Housing of the shoulder joint of a desktop robot arm. Datum: centre of the shoulder axis; y along it, drive side −y, z up; mm.

- Stands on the turret plate at z −40: four M5 from below at x ±40, y −9 and 15; two Ø3 dowels at (±40, 3). Leads leave downward through a central Ø34 bore.
- Reducer: seat y −14, pilot Ø54, flange 61 square, four M4 on a 51 square, body Ø62.
- Motor stator Ø50, y −11.5 to 0.5. Brake Ø33, y 1 to 10.
- Far-side bearing Ø24 × 5, y 17 to 22, with retaining ring; encoder Ø31 seated at y 23.
- Arm plates swing past at y ±29.5.
- Hardened stop pin 4 × 20, far side, radius 28, 150° forward from up, tip at y 33.5.
- Two Ø5.5 status lamps in front.
- Torque 12.8 N m, peak 24. Classroom use. 150 a year.

Everything on the axis must be coaxial, so I make the bores step down from the drive side: 54, 50, 33, then 24. One clamping cuts these four. The encoder's Ø31 recess can only be cut from the far side: for it the block is turned over and centred on the Ø21 hole behind the bearing, which the first clamping also cuts. A casting would need the same machining, so I mill the block from 6061.

It is 52 mm wide, which leaves 3.5 mm to each swinging plate. The gabled roof follows the square flange: inside a 3.5 mm wall it would clear even sharp flange corners by about 1 mm. Pockets before and behind the motor take out weight.

The drive side is open for the reducer and has a 1.9 mm rebate for a sheet cover on three M2.5 screws. A window in the underside, 21 × 16.5 mm, lets leads out with their plugs on; a groove brings the lamps' leads to it.

The stop pin sits 12.5 mm deep. At peak torque it takes 24 / 0.028 = 860 N. Slanted slots vent the front.

The part in build123d (millimetres):

```python
"""Shoulder block."""

from math import atan2, degrees, hypot, radians, tan
from build123d import *

SHOULDER_Z = 155
PITCH = {2: 0.4, 2.5: 0.45, 3: 0.5, 4: 0.7, 5: 0.8, 6: 1}
PRESS = 0.02
SNUG = 0.02
BOND = 0.06
LEAD = 0.3
DOWEL = 3
IDLE_BEARING = (15, 24, 5)
SLANT_WIDTH, SLANT_RISE, SLANT_PITCH = 3.3, 11.5, 7.7
SLOT_DEPTH = 6
PLINTH_TOP = 115
BLOCK_HALF, BLOCK_SIDE, BLOCK_BOTTOM, EAVES, RIDGE, BLOCK_EDGE = 51, 26, PLINTH_TOP - SHOULDER_Z, 25, 51, 0.6
BLOCK_SCREWS = [(x, y) for x in (-40, 40) for y in (-9, 15)]
BLOCK_DOWELS, LAMP_GROOVE_Y, LAMP_GROOVE_DEPTH = [(-40, 3), (40, 3)], 5, 13
BLOCK_WALL, COVER, COVER_INSET = 3.5, 1.9, 1.5
COVER_SCREWS = [(-45, 19.5), (0, 44.5), (45, 19.5)]
LAMP_Y, LAMP_Z, LAMP_D, BLOCK_BAND_Z, BLOCK_BAND_END = (-17.5, -10), 18.5, 5.5, -22, 20.5
GAP = 29.5
STOPS = {"shoulder": (4, 20, 28, 150), "lower elbow": (4, 14, 19, 0), "upper elbow": (3, 14, 19.3, 0), "wrist": (3, 14, 19.3, 0)}
STOP_TOP = GAP + 4
IDLE_SEAT = 17
IDLE_FACE = 23
IDLE_BORE, ENCODER_D, LEAD_SLOT, LEAD_SLOT_R, LEAD_SLOT_WAY = IDLE_BEARING[1] + SNUG, 31, (8, 3.4), 14.7, 65
IDLE_GROOVE = (25.1, 0.7)
WINDOW, WINDOW_FLOOR = (21, 16.5), 9  # the leads' way out of a joint: across, along y, and how near it comes to the axis
LEAD_SLOT_END = WINDOW[1] - 2.5
SIZE_17 = dict(length=22, body=62, output=44, pilot=54, square=51, screw=4, bolts=27, bolt=3)
SIZE_11 = dict(length=22, body=40, output=30, pilot=40, square=33.2, screw=3, bolts=21, bolt=3)
SIZE_8 = dict(length=20, body=30, output=22, pilot=31, square=26, screw=2.5, bolts=17, bolt=2.5)
REDUCERS = {"shoulder": dict(SIZE_17, face=-14, stator=50, rotor=32, brake=33), "lower elbow": dict(SIZE_11, face=-14, stator=38, rotor=24, brake=33),
            "upper elbow": dict(SIZE_11, face=-12, stator=38, rotor=24, brake=33), "wrist": dict(SIZE_8, face=-14, stator=30, rotor=18, brake=28)}
STATOR_START = 2.5
STATOR_END = 0.5
BRAKE_END = 10
UP = (Align.CENTER, Align.CENTER, Align.MIN)
FLIP = Rot(180, 0, 0)


def square(side, other=None):
    return [(x * side / 2, y * (other or side) / 2) for x in (-1, 1) for y in (-1, 1)]


def drive_side(y):
    return Plane((0, y, 0), (1, 0, 0), (0, -1, 0))


def idle_side(y):
    return Plane((0, y, 0), (1, 0, 0), (0, 1, 0))


def level(z):
    return Plane.XY.offset(z)


def spots(points, z, down=False):
    """Places at the given x and y on a face that looks up, or down."""
    return [Pos(x, y, z) * (FLIP if down else Location()) for x, y in points]


def outline(corners, plane=Plane.XY):
    """A sketch through the corners. A third number is a corner's radius, or its chamfer if negative."""
    with BuildSketch() as sketch:
        turn = sum(a[0] * b[1] - b[0] * a[1] for a, b in zip(corners, [*corners[1:], corners[0]]))
        Polygon(*[c[:2] for c in (corners if turn > 0 else corners[::-1])], align=None)
        for x, y, size in (c for c in corners if len(c) == 3):
            corner = sketch.vertices().sort_by_distance((x, y, 0))[0]
            fillet(corner, size) if size > 0 else chamfer(corner, -size)
    return plane * sketch.sketch


def rounded(sketch, radius):
    """The sketch with its outer corners rounded, as a cutter leaves a pocket."""
    with BuildSketch() as result:
        add(sketch)
        offset(amount=-radius, kind=Kind.ARC)
        offset(amount=radius, kind=Kind.ARC)
    return result.sketch


def inset(sketch, amount):
    with BuildSketch() as result:
        add(sketch)
        offset(amount=-amount, kind=Kind.INTERSECTION)
    return result.sketch


class Bore(BasePartObject):
    """A hole down from its place, in steps of (diameter, depth), with a lead-in and a drill's point if asked for."""

    def __init__(self, *steps, lead=0, point=False):
        rim, top = [(0, 0), (steps[0][0] / 2 + lead, 0)], lead
        for diameter, depth in steps:
            rim += [(diameter / 2, -top), (diameter / 2, -depth)]
            top = depth
        rim.append((0, -top - point * steps[-1][0] / 2 / tan(radians(70))))
        wire = Wire.make_polygon([(r, 0, z) for r, z in dict.fromkeys(rim)])
        super().__init__(Solid.revolve(Face(wire), 360, Axis.Z), mode=Mode.SUBTRACT)


def Tapped(size, depth, point=True):
    return Bore((size, depth), (size - PITCH[size], depth + 2 * PITCH[size]), point=point)


def Reamed(diameter, depth):
    return Bore((diameter, depth), (round(diameter - 0.2, 1), depth + 0.7), lead=LEAD, point=True)


def slant_band(end):
    """The ends of the slots of a slanted vent, about the band's middle line."""
    count, half = round((end + SLANT_RISE / 4) / SLANT_PITCH - 0.5), SLANT_RISE / 2
    middles = [k * SLANT_PITCH for k in range(-count, count + 1)]
    return [[(y, middle - y) for y in (max(middle - half, -end), min(middle + half, end))] for middle in middles]


def strokes(lines, width):
    with BuildSketch() as sketch:
        for a, b in lines:
            with Locations(((a[0] + b[0]) / 2, (a[1] + b[1]) / 2)):
                SlotCenterToCenter(hypot(b[0] - a[0], b[1] - a[1]), width, rotation=degrees(atan2(b[1] - a[1], b[0] - a[0])))
    return sketch.sketch


def block_outline():
    return outline([(-BLOCK_HALF, BLOCK_BOTTOM), (BLOCK_HALF, BLOCK_BOTTOM), (BLOCK_HALF, EAVES), (0, RIDGE), (-BLOCK_HALF, EAVES)])


def idle_seat(toward):
    """From the drive side the chamber and the idle bearing's seat with its groove; from the idle side the encoder's recess, and a slot for its plug to the window."""
    with Locations(drive_side(BRAKE_END)):
        Bore((IDLE_BORE, IDLE_SEAT + IDLE_BEARING[2] - BRAKE_END), (IDLE_BEARING[1] - 3, GAP - BRAKE_END), lead=LEAD)
    with Locations(drive_side(IDLE_SEAT)):
        Cylinder(IDLE_GROOVE[0] / 2, IDLE_GROOVE[1], align=UP, mode=Mode.SUBTRACT)
    with Locations(idle_side(GAP)):
        Bore((ENCODER_D + BOND, GAP - IDLE_FACE))
    extrude(lead_slot(-toward * LEAD_SLOT_WAY), LEAD_SLOT_END - GAP, mode=Mode.SUBTRACT)


def lead_slot(angle):
    with BuildSketch(idle_side(GAP)) as sketch:
        with PolarLocations(LEAD_SLOT_R, 1, angle):
            SlotOverall(*LEAD_SLOT, rotation=90)
    return sketch.sketch


def window(z):
    """The opening through which a joint's leads, with their plugs on, go to its board."""
    with BuildSketch(level(z)) as sketch:
        RectangleRounded(*WINDOW, 4.9, align=(Align.CENTER, Align.MIN))
    return sketch.sketch


def stop_pin_end(joint):
    """The free end of a stop pin, in the piece that holds it; z points along the pin, out of that piece."""
    _, _, radius, angle = STOPS[joint]
    return Rot(0, angle, 0) * Pos(0, 0, radius) * idle_side(STOP_TOP).location


def stop_pin_hole(joint, face):
    diameter, length, *_ = STOPS[joint]
    with Locations(stop_pin_end(joint) * Pos(0, 0, face - STOP_TOP)):
        Reamed(diameter - PRESS, length - STOP_TOP + face)


def motor_seat(size):
    """Pilot and screw holes of a strain-wave reducer, and the seats of stator and brake."""
    with Locations(drive_side(size["face"])):
        Bore((size["pilot"], STATOR_START), (size["stator"], STATOR_END - size["face"]), (size["brake"], BRAKE_END - size["face"]), lead=LEAD)
        with Locations(*square(size["square"])):
            Tapped(size["screw"], 2 * size["screw"] + 1)


near, size = drive_side(-BLOCK_SIDE), REDUCERS["shoulder"]
with BuildPart() as block:
    extrude(Plane.XZ * block_outline(), BLOCK_SIDE, both=True)
    fillet(block.edges().filter_by(Axis.Y).filter_by_position(Axis.Z, 0, RIDGE + 1), 1.5)
    chamfer([e for e in block.edges() if abs(e.center().Y) > BLOCK_SIDE - 0.1], BLOCK_EDGE)
    extrude(near * rounded(inset(block_outline(), COVER_INSET), 2.5), -COVER, mode=Mode.SUBTRACT)
    # room for the reducer, pockets before and behind the motor, and a slot for the lamps' leads
    with BuildSketch(mode=Mode.PRIVATE) as room:
        add(inset(block_outline(), BLOCK_WALL))
        with Locations(*COVER_SCREWS):
            Circle(4, mode=Mode.SUBTRACT)
    extrude(near * rounded(room.sketch, 3.3), -BLOCK_SIDE - size["face"], mode=Mode.SUBTRACT)
    inner = BLOCK_HALF - BLOCK_WALL
    for side in (-1, 1):
        pocket = outline([(side * x, z, 6.5) for x, z in ((31.5, -31), (inner, -31), (inner, 14), (31.5, 14))])
        extrude(near * pocket, BLOCK_WALL - 2 * BLOCK_SIDE, mode=Mode.SUBTRACT)
    with BuildSketch(near):
        with Locations((37, 15)):
            SlotOverall(15, 7, rotation=90)
    extrude(amount=-BLOCK_SIDE + 7, mode=Mode.SUBTRACT)
    motor_seat(size)
    idle_seat(-1)
    with Locations(drive_side(COVER - BLOCK_SIDE)), Locations(*COVER_SCREWS):
        Tapped(2.5, 3.8)
    stop_pin_hole("shoulder", BLOCK_SIDE)
    # underside, with the window and a groove from it to the front pocket
    extrude(window(BLOCK_BOTTOM), -BLOCK_BOTTOM - WINDOW_FLOOR, mode=Mode.SUBTRACT)
    extrude(level(BLOCK_BOTTOM) * strokes([[(0, LAMP_GROOVE_Y), (33.2, LAMP_GROOVE_Y)]], 6.6), LAMP_GROOVE_DEPTH, mode=Mode.SUBTRACT)
    with Locations(*spots(BLOCK_SCREWS, BLOCK_BOTTOM, down=True)):
        Bore((5, 13))
    with Locations(*spots(BLOCK_DOWELS, BLOCK_BOTTOM, down=True)):
        Reamed(DOWEL + 0.03, 5.5)
    # lamps and slanted vent in front
    front = Plane.YZ.offset(BLOCK_HALF)
    with Locations(*[front * Pos(y, LAMP_Z) for y in LAMP_Y]):
        Bore((LAMP_D, 2.5), (2, 13), lead=0.5)
    extrude(front * Pos(0, BLOCK_BAND_Z) * strokes(slant_band(BLOCK_BAND_END), SLANT_WIDTH), -SLOT_DEPTH, mode=Mode.SUBTRACT)

result = block.part
```
